Design the carrier that presents a transformer's rating plate to a reader in front of its tank, where hollow cooling fins of 1.21 mm steel sheet cover the whole wall. The fins are 8.92 mm thick at 45 mm pitch, with two on each side of the wall's middle within 72 mm of it; a 7.94 mm tie rod crosses their tips along the topmost 8 mm, and air must keep rising between them. The carrier bears only the plate's weight, but stands in rain at −25 to 40 °C on fins that can reach 100 °C, and 300 are needed a year.

The only thing to hold on to is a row of thin fins, so I let the carrier straddle four of them. It is a U of 1.9 mm mild steel, laser-cut and folded twice, and its legs are welded to the outer fins.

Four fins span 3 × 45 + 8.92 = 143.92 mm, and that is the width between the legs. The legs are 24 mm deep overall. With the front face 8 mm ahead of the fins' tips, they lap the fins by 16 mm, and 6.1 mm stays free behind the front. The U is open above and below, so air still rises through it.

The front is 104 mm high, with a 56 × 18 mm slot in its middle. The slot alone would leave nothing to fasten the plate by, so four 3.5 mm holes are laser-cut with it, 90 mm apart across and 80 mm apart in height about the front's middle. They take 3.2 mm stainless blind rivets with room for the paint, and lie midway between fins, where the rivets' tails are free. The plate's designer is asked for the same four holes. Inside bends have a 2 mm radius. Tumbling takes the sharp edges off before welding, since paint would be thin on them, and the holder is then painted with the tank.

The model, in build123d:

```python
"""Plate holder. Carries the rating plate; its legs straddle the four middle fins."""

from build123d import *

FIN_PITCH = 45
FIN_SHEET, FIN_GAP = 1.21, 6.5  # sheet and oil gap
HOLDER_H = 104
HOLDER_T = 1.9
HOLDER_LEG = 24
HOLDER_BEND = 2
HOLDER_FINS, HOLDER_SLOT = 4, (56, 18)
HOLDER_HOLE, HOLDER_HOLE_PITCH = 3.5, (2 * FIN_PITCH, 80)  # for the plate's rivets, midway between fins


def outline(corners, plane=Plane.XZ):
    """A sketch through corners (u, v); a third number rounds that corner."""
    with BuildSketch(plane) as sketch:
        with BuildLine():
            Polyline([c[:2] for c in corners], close=True)
        make_face()
        for u, v, radius in (c for c in corners if len(c) == 3):
            fillet(sketch.vertices().sort_by_distance((u, v, 0))[0], radius)
    return sketch.sketch


def fin_span(count):
    """Across so many of the wall's fins."""
    return (count - 1) * FIN_PITCH + FIN_GAP + 2 * FIN_SHEET


inside = fin_span(HOLDER_FINS) / 2
outside = inside + HOLDER_T
with BuildPart() as part:
    extrude(outline([(-outside, HOLDER_LEG), (-outside, 0, HOLDER_BEND + HOLDER_T), (outside, 0, HOLDER_BEND + HOLDER_T), (outside, HOLDER_LEG), (inside, HOLDER_LEG),
                     (inside, HOLDER_T, HOLDER_BEND), (-inside, HOLDER_T, HOLDER_BEND), (-inside, HOLDER_LEG)], Plane.XY), amount=HOLDER_H / 2, both=True)
    with BuildSketch(Plane.XZ):
        SlotOverall(*HOLDER_SLOT)
        with GridLocations(*HOLDER_HOLE_PITCH, 2, 2):
            Circle(HOLDER_HOLE / 2)
    extrude(amount=-HOLDER_T, mode=Mode.SUBTRACT)

result = part.part
```
